The forearm of our welding robot has a service opening in its side, through which a fitter reaches the screws of the joint behind it. I need a cover for it, 400 a year.

Taking the middle of the opening as datum, the opening is 124 by 100 mm with 24 mm corners. Round it is a flat machined pad, 164 by 140 mm. The pad has six M5 threads, 10 mm deep: two at (±71, 0) and four at (±42, ±59). The cover carries no load beyond a knock or a hand leaning on it, but weld spatter and dripping water hit it all day. It comes off only for service.

This is a lid on a flat pad, so a flat plate does the job. I make it from 3 mm mild steel, which spatter won't burn through and which stays stiff between screws no more than 84 mm apart.

The outline is 160 x 136 mm with 30 mm corners. That leaves 2 mm of pad showing on each side, so a small misfit doesn't overhang. It covers an 18 mm land beside each straight edge of the opening, and the screws sit in the middle of it, 9 mm from either edge. Sealant on this land keeps water out.

The six holes are 5.5 mm for M5. Outline and holes are cut by laser in one go, with no fold and no tooling. The plate is small enough to tumble, which rounds its edges before powder coating.

The part in CadQuery (millimetres):

```python
"""Hatch cover."""

import cadquery as cq

SHEET = 3
CLEAR = {3: 3.4, 4: 4.5, 5: 5.5, 6: 6.6, 8: 9, 10: 11, 12: 13.5, 16: 17.5, 20: 22}

HATCH_TAPS = [(-71, 0), (71, 0), (42, 59), (-42, 59), (-42, -59), (42, -59)]

result = (
    cq.Workplane("XY")
    .box(160, 136, SHEET, centered=(True, True, False))
    .edges("|Z")
    .fillet(30)
    .faces(">Z")
    .workplane(origin=(0, 0, SHEET))
    .pushPoints(HATCH_TAPS)
    .hole(CLEAR[5])
)
```
